- Post of a desktop robot arm: it holds the shoulder servo above the rotating base and passes the cables. Datum: the base axis at the post's foot, mm.
- Foot: M2 threads below at (±18.3, ±10). Two 2 mm dowels stand 2 proud at (14.5, 16.5) and (-14.5, -16.5). Cables enter within a radius of 17.
- Servo: case 40.5 x 20.5 x 23.5, output axis 47 up and pointing to -y, long end down. M1.6 threads in both faces, 28.5 below the axis, 17 apart. Two cable sockets in the +y face, 18 below the axis.
- A 19 mm support disc turns on its rear shaft, at +y.
- The upper arm's fork swings ±90° about that axis, inner faces at y ±16, root 19 from the axis.
- Six cables leave on the +y side. A 4 mm hose union sits at (12.5, 22.5), 23 up.
- 0.8 N m held, 2.9 N m at stall. 200 a year.

Stall torque tries to tip the post over its foot. The screws stand 36.6 mm apart in that direction, so each pair shares 2.9 / 0.0366, about 80 N, or 40 N a screw. I flare the post from 25 x 30.5 mm to a 45 x 46 mm foot to reach them. The dowels take the turning load.

A hollow post with a close servo pocket is a natural resin print. It stands on its foot and drains through both ends, and the dowel holes are reamed afterwards.

The pocket grips the lower 19.7 mm of the case and leaves the output free for the arm. Four screws in close 1.7 mm holes hold the servo, and small nibs take up the play. Only the far wall rises past the axis, by 12 mm, round the support disc. Its rounded corners reach 16.1 mm from the axis, inside the fork's 19 mm.

A funnel in the foot gives the cables room to twist. They leave by a window with rounded edges and are tied to a bridge above it, beside the hose union's eye.

The part in build123d (millimetres):

```python
"""Pedestal. Stands on z = 0; the horn side is -y."""

from build123d import *

SHOULDER_HEIGHT = 100
SERVO_L = 40.5
SERVO_W = 20.5
SERVO_D = 23.5
SERVO_FACE = SERVO_D / 2
SERVO_TAIL = SERVO_L - SERVO_W / 2  # axis to the long end
CASE_SCREW_ACROSS, CASE_SCREW_TAIL = 8.5, 28.5  # M1.6 in the corners of both faces
TAIL_HOLES = [(-CASE_SCREW_TAIL, s * CASE_SCREW_ACROSS) for s in (1, -1)]
STUB_D = 6  # rear shaft
SOCKET_BACK, SOCKET_ASIDE = 18, 4  # two bus sockets in the rear face
POCKET_PLAY = 0.25
NIB_W, NIB_L, NIB_RAMP, NIB_CRUSH = 0.8, 4.5, 1.5, 0.04  # ramped nibs take up that play on the flanks as the servo is pushed home by hand
NIB_X, NIB_ASIDE, NIB_APART = (-SERVO_TAIL, -21), 8.5, 2.7  # on the flanks at floor and mouth, where the wall can give; on the faces each side of a screw
NIB_CLEAR = 0.05  # those on the faces let the case slide in even in a tight print, and back the wall as its screws draw it in
HORN_D = 19
M16_CLOSE = 1.7
M16_HEAD = 3.4
M2_HOLE, M2_HEAD = 2.4, 4.3
DOWEL_PRINTED = 1.92  # the dowel holes as printed, with stock for reaming to 2.03
LEAD_IN = 0.5
GLUE_PLAY = 0.2  # on the diameter of a printed hole
TICK_W, TICK_DEPTH, TICK_L = 0.6, 0.4, 4  # zero marks, a pair at each axis
PIN_PITCH = 2
PLUG_T = 3.6
WALL = 2.5
CORNERS = [(1, 1), (-1, 1), (-1, -1), (1, -1)]
TABLE_TOP = 53
TABLE_BORE = 34
TABLE_DOWELS = [(14.5 * s, 16.5 * s) for s in (1, -1)]
PEDESTAL_DOWEL_DEPTH = 3.2
SLEEVE_D = 30.5
SLEEVE_R = 1.7
SLEEVE_SEAT = SLEEVE_D / 2 - 1.4  # where the heads of the case screws bear
WINDOW_EDGE = 1
TIE_W = 2.5
TIE_SPAN = 7.4
BRIDGE_L, BRIDGE_H, TUNNEL_H = 6, 2.5, 1.4  # the cables are tied to a bridge on the post's far side
BRIDGE_LIFT = 2.5  # for bridges on other links; the post's own has no lift
PEDESTAL_TIE_X = -25
SLEEVE_TIE_X = -30
UNION_D, UNION_L, EYE_WALL = 4, 4, 1.4  # a barbed union at each end of the arm's hose
PEDESTAL_UNION = (-24, -12.5, -22.5)
PEDESTAL_W, PEDESTAL_TOP = 25, SHOULDER_HEIGHT - 10.5
PEDESTAL_FLARE = [(0.8, 45, 46), (2.6, 37.5, 40), (4.8, 30.5, 34.6), (7, 26.5, 31.6), (9.5, PEDESTAL_W, SLEEVE_D)]  # height, size in x, size in y
FOOT_SCREWS = [(18.3 * a, 10 * b) for a, b in CORNERS]
FOOT_SEAT = 1.8
PEDESTAL_BACK, PEDESTAL_BACK_R = 12, 3  # the far wall rises so far above the axis, behind the servo
PEDESTAL_BORE, FUNNEL_D, FUNNEL_H = 17, 19, 6.5  # the leads twist in here as J1 turns
PEDESTAL_WINDOW_Z, PEDESTAL_WINDOW = 64.5, (8, 13)
UP, DOWN = (Align.CENTER, Align.CENTER, Align.MIN), (Align.CENTER, Align.CENTER, Align.MAX)
OVER = Rot(180, 0, 0)
POCKET_W, POCKET_D = SERVO_W + POCKET_PLAY, SERVO_D + POCKET_PLAY
PEDESTAL_TIE, SLEEVE_TIE = (Pos(x, 0, -SLEEVE_D / 2 - lift) * OVER for x, lift in ((PEDESTAL_TIE_X, 0), (SLEEVE_TIE_X, BRIDGE_LIFT)))


def level(z, side=1):
    """The plane at z on the horn side (1) or at -z on the idler side (-1), facing out."""
    return Plane((0, 0, side * z), x_dir=(1, 0, 0), z_dir=(0, 0, side))


def at(points, z=0):
    return [(x, y, z) for x, y in points]


def nib(crush=NIB_CRUSH):
    """Stands on a pocket's wall at z = 0; the servo comes from +x."""
    height = POCKET_PLAY / 2 + crush
    with BuildPart() as part:
        with BuildSketch(Plane.XZ):
            Polygon((0, 0), (NIB_L + NIB_RAMP, 0), (NIB_L, height), (0, height), align=None)
        extrude(amount=NIB_W / 2, both=True)
    return part.part


def servo_room():
    """What the post gives up to its servo, about the joint's axis: the pocket less its nibs, the screw holes and the notch for the plug."""
    with BuildPart() as room:
        with BuildSketch(Plane.YZ):
            Rectangle(POCKET_W, POCKET_D)
        extrude(amount=-SERVO_TAIL)
        for side in (1, -1):
            with Locations(Plane((0, side * POCKET_W / 2, 0), x_dir=(1, 0, 0), z_dir=(0, -side, 0))), Locations(*[(x, s * NIB_ASIDE) for x in NIB_X for s in (1, -1)]):
                add(nib(), mode=Mode.SUBTRACT)
            with Locations(level(-POCKET_D / 2, side)), Locations(*[(-SERVO_TAIL, y) for _, y in TAIL_HOLES]), GridLocations(0, NIB_APART, 1, 2):
                add(nib(-NIB_CLEAR), mode=Mode.SUBTRACT)
            with Locations(level(SERVO_FACE, side)), Locations(*TAIL_HOLES):
                Cylinder(M16_CLOSE / 2, SLEEVE_SEAT - SERVO_FACE, align=UP)
            with Locations(level(SLEEVE_SEAT, side)), Locations(*TAIL_HOLES):
                Cylinder(M16_HEAD / 2, 3, align=UP)
        with BuildSketch(level(SERVO_FACE, -1)):
            with Locations((-SOCKET_BACK - PLUG_T, 0)):
                RectangleRounded(2.5 * PLUG_T, 2 * (SOCKET_ASIDE + 2.1 * PIN_PITCH), 1.5, align=(Align.MIN, Align.CENTER))
        extrude(amount=SLEEVE_D / 2)
    return room.part


def mouth_lead_in(x):
    with BuildPart() as lead_in:
        for back, grown in ((LEAD_IN, 0), (0, LEAD_IN)):
            with BuildSketch(Plane.YZ.offset(x - back)):
                Rectangle(POCKET_W + 2 * grown, POCKET_D + 2 * grown)
        loft()
    return lead_in.part


def tie_bridge(lift=0):
    """Its feet stand on z = -lift; the leads lie on it along x, and their tie passes under it."""
    with BuildPart() as bridge:
        with BuildSketch(Plane.XZ) as section, Locations((0, -lift)):
            Rectangle(BRIDGE_L, BRIDGE_H + lift, align=(Align.CENTER, Align.MIN))
            fillet(section.vertices().group_by(Axis.Y)[-1], WINDOW_EDGE)
            Rectangle(TIE_W + 0.5, TUNNEL_H + lift, align=(Align.CENTER, Align.MIN), mode=Mode.SUBTRACT)
        extrude(amount=TIE_SPAN / 2, both=True)
    return bridge.part


def lead_window(length, width, wall):
    """What a wall between z = 0 and z = wall gives up to the leads; the edges that they cross are rounded."""
    with BuildPart() as window:
        with BuildSketch(Plane.XZ):
            with Locations((0, wall / 2)):
                Rectangle(length + 2 * WINDOW_EDGE, 2 * wall)
                with GridLocations(length + 2 * wall, 0, 2, 1):
                    RectangleRounded(2 * wall, wall, WINDOW_EDGE, mode=Mode.SUBTRACT)
        extrude(amount=width / 2, both=True)
    return window.part


def tick():
    """A zero mark in the face z = 0, from the origin along x."""
    with BuildPart() as mark:
        Box(TICK_L, TICK_W, 2 * TICK_DEPTH, align=(Align.MIN, Align.CENTER, Align.CENTER))
    return mark.part


def pedestal_back():
    """About the J2 axis: the far wall round the idler, slotted for the servo's rear shaft; under it the tie's bridge and the hose union's eye."""
    foot, (x, y, z) = PEDESTAL_TOP - SHOULDER_HEIGHT - LEAD_IN, PEDESTAL_UNION
    with BuildPart() as back:
        with BuildSketch(level(POCKET_D / 2, -1)) as outline:
            with Locations((foot, 0)):
                Rectangle(PEDESTAL_BACK - foot, PEDESTAL_W, align=(Align.MIN, Align.CENTER))
            fillet(outline.vertices().group_by(Axis.X)[-1], PEDESTAL_BACK_R)
            Circle(HORN_D / 2 + 0.3, mode=Mode.SUBTRACT)
            Rectangle(PEDESTAL_BACK, STUB_D + 1, align=(Align.MIN, Align.CENTER), mode=Mode.SUBTRACT)
        extrude(amount=(SLEEVE_D - POCKET_D) / 2)
        with BuildSketch(Plane.YZ):
            RectangleRounded(PEDESTAL_W, SLEEVE_D, SLEEVE_R)
        extrude(amount=PEDESTAL_BACK, both=True, mode=Mode.INTERSECT)
        with BuildSketch(Plane.YZ.offset(x)):
            with Locations((y, z)):
                Rectangle(UNION_D / 2 + EYE_WALL, -z - POCKET_D / 2, align=(Align.MIN, Align.MIN))
                Circle(UNION_D / 2 + EYE_WALL)
                Circle((UNION_D + GLUE_PLAY) / 2, mode=Mode.SUBTRACT)
        extrude(amount=UNION_L / 2, both=True)
        add(PEDESTAL_TIE * tie_bridge())
    return back.part


height, seat = PEDESTAL_TOP - TABLE_TOP, Pos(0, 0, SHOULDER_HEIGHT - TABLE_TOP) * Rot(90, 0, 0) * Rot(0, 0, 90)
ledge = SHOULDER_HEIGHT - TABLE_TOP - SERVO_TAIL
with BuildPart() as pedestal:
    for z, w, d in PEDESTAL_FLARE:
        with BuildSketch(Plane.XY.offset(z)):
            RectangleRounded(w, d, SLEEVE_R)
    loft()
    extrude(pedestal.faces().sort_by(Axis.Z)[0], PEDESTAL_FLARE[0][0])
    extrude(pedestal.faces().sort_by(Axis.Z)[-1], height - PEDESTAL_FLARE[-1][0])
    Cone(TABLE_BORE / 2, FUNNEL_D / 2, FUNNEL_H, align=UP, mode=Mode.SUBTRACT)
    with BuildSketch():
        RectangleRounded(PEDESTAL_BORE, SLEEVE_D - 2 * WALL, 2)
    extrude(amount=ledge, mode=Mode.SUBTRACT)
    add(seat * servo_room(), mode=Mode.SUBTRACT)
    add(seat * mouth_lead_in(PEDESTAL_TOP - SHOULDER_HEIGHT), mode=Mode.SUBTRACT)
    add(seat * pedestal_back())
    add(seat * Pos(PEDESTAL_TOP - SHOULDER_HEIGHT - 1.5 * TICK_L, 0, SLEEVE_D / 2) * tick(), mode=Mode.SUBTRACT)
    add(seat * Pos(PEDESTAL_WINDOW_Z - SHOULDER_HEIGHT, 0, -SLEEVE_D / 2) * lead_window(*PEDESTAL_WINDOW, WALL), mode=Mode.SUBTRACT)
    with Locations(*TABLE_DOWELS):
        Cylinder(DOWEL_PRINTED / 2, PEDESTAL_DOWEL_DEPTH, align=UP, mode=Mode.SUBTRACT)
    with Locations(*at(FOOT_SCREWS, FOOT_SEAT)):
        Cylinder(M2_HOLE / 2, FOOT_SEAT, align=DOWN, mode=Mode.SUBTRACT)
        Cylinder(M2_HEAD / 2, ledge, align=UP, mode=Mode.SUBTRACT)

result = pedestal.part
```
